- Joins a toy robot's shoulder to its forearm. The forearm swivels on it by hand and must stay where it is left.
- Datum: the elbow's centre, measured up the arm's axis.
- Shoulder: two half shells close on the arm. Their wall lies from 21.15 to 23.05 mm and has an eight-sided hole, 15.15 mm across corners; the arm may not turn there. Below that wall the shell leaves a round opening of 17.3 mm.
- Forearm: also two halves, with a wall from 8.5 to 11.5 mm and a round 14.6 mm bore.
- Friction: an O-ring 12 x 1.5 mm, squeezed by about 20% in that bore at 10 mm.
- Load: 70 N along the arm.
- One shape for left and right; 200,000 a year.
- Indoor toy, no lubricant.

Both neighbours close round the arm in halves, so it can have a flange on each side of each wall and needs no fastener. It is moulded in ABS, parted along its axis, with a slide for the bore.

At the top, an eight-sided neck 15 mm across corners sits in the shoulder's hole between the 17 mm body and a 17 mm rim, about 1.6 mm thick. The flats stop it from turning.

At the elbow a round journal of 14.3 mm runs in the 14.6 mm bore. Its groove is 12.2 mm in diameter, which leaves 1.2 mm for the 1.5 mm cord: the 20% squeeze. An 18 mm collar, about 2 mm thick, lies behind the forearm's wall with 0.15 mm of play. At 70 N the collar's root shears at under 1 MPa.

The bore is 11.4 mm wide in the body but narrows to 9 mm under the groove, where a straight one would leave only 0.4 mm of wall. It now leaves 1.6 mm.

The part in FreeCAD (millimetres):

```python
"""Upper arm."""

import math
import FreeCAD as App
import Part
from FreeCAD import Vector

PLAY = 0.15  # a side, between mouldings that run or are trapped
POST_DRAFT = 0.6
JOURNAL_D = 14.3
GROOVE_D = 12.2
UPPER_D, UPPER_BORE, UPPER_NECK = 17, 11.4, 15
ELBOW_FACE, UPPER_SADDLE, SADDLE_T, UPPER_RIM = 11.5, 21, 2.2, 2  # from the elbow, up the arm
ELBOW_WALL, ELBOW_COLLAR_D, ELBOW_COLLAR_T, ELBOW_BORE = 3, 18, 2.2, 9  # the forearm's thick wall, and the collar behind it
ELBOW_RING = ELBOW_FACE - ELBOW_WALL / 2  # middle of the O-ring's groove
ELBOW_END = ELBOW_FACE - ELBOW_WALL - PLAY - ELBOW_COLLAR_T


def outline(points):
    """A closed wire through corners (x, y) or (x, y, radius)."""
    spots = [Vector(p[0], p[1], 0) for p in points]
    corners = []
    for k, p in enumerate(points):
        at = spots[k]
        if len(p) < 3:
            corners.append([at])
            continue
        come = (at - spots[k - 1]).normalize()
        go = (spots[(k + 1) % len(spots)] - at).normalize()
        inward = (go - come).normalize()
        half = come.getAngle(go) / 2
        run = p[2] * math.tan(half)
        middle = at + inward * (p[2] / math.cos(half) - p[2])
        corners.append([at - come * run, middle, at + go * run])
    edges = []
    for here, there in zip(corners, corners[1:] + corners[:1]):
        if len(here) > 1:
            edges.append(Part.Arc(*here).toShape())
        edges.append(Part.LineSegment(here[-1], there[0]).toShape())
    return Part.Wire(edges)


def taper(length, draft):
    return abs(length) * math.tan(math.radians(draft))


def turned(profile):
    """A profile of corners (r, y) or (r, y, radius), revolved about the y axis."""
    return Part.Face(outline(profile)).revolve(Vector(0, 0, 0), Vector(0, 1, 0), 360)


def polar(r, angle):
    return r * math.cos(math.radians(angle)), r * math.sin(math.radians(angle))


def neck_corners(across):
    return [polar(across / 2, 45 * k) for k in range(8)]


def ring_groove(at):
    """The outline of a journal's groove for its O-ring, running downward."""
    return [(JOURNAL_D / 2, at + 1.1), (GROOVE_D / 2, at + 0.9), (GROOVE_D / 2, at - 0.9), (JOURNAL_D / 2, at - 1.1)]


def upper_bore(past=1):
    top, wide, narrow = UPPER_SADDLE + SADDLE_T + UPPER_RIM, UPPER_BORE / 2, ELBOW_BORE / 2
    return turned([(0, top + past), (wide + taper(past, POST_DRAFT), top + past), (wide - taper(top - ELBOW_FACE - 2, POST_DRAFT), ELBOW_FACE + 2),
                   (narrow + 0.04, ELBOW_FACE + 0.8), (narrow - 0.04, ELBOW_END - 1), (0, ELBOW_END - 1)])


high, r, collar, behind = UPPER_SADDLE + SADDLE_T, UPPER_D / 2, ELBOW_COLLAR_D / 2, ELBOW_END + ELBOW_COLLAR_T
body = [(0, UPPER_SADDLE + 0.15), (r, UPPER_SADDLE - 0.25, 0.4), (r, ELBOW_FACE + 0.15, 0.3), (JOURNAL_D / 2, ELBOW_FACE + 0.1), *ring_groove(ELBOW_RING),
        (JOURNAL_D / 2, behind + 0.05), (collar, behind - 0.05, 0.3), (collar, ELBOW_END + 0.2, 0.4), (0, ELBOW_END - 0.2)]
rim = [(0, high - 0.15), (r, high + 0.25, 0.4), (r, high + UPPER_RIM - 0.2, 0.4), (0, high + UPPER_RIM + 0.2)]

corners = [Vector(x, UPPER_SADDLE - 1, z) for x, z in neck_corners(UPPER_NECK)]
neck = Part.Face(Part.makePolygon(corners + corners[:1])).extrude(Vector(0, SADDLE_T + 2, 0))

arm = turned(body).multiFuse([turned(rim), neck]).removeSplitter()
arm = arm.cut(upper_bore()).removeSplitter()

result = arm
Part.show(result)
```
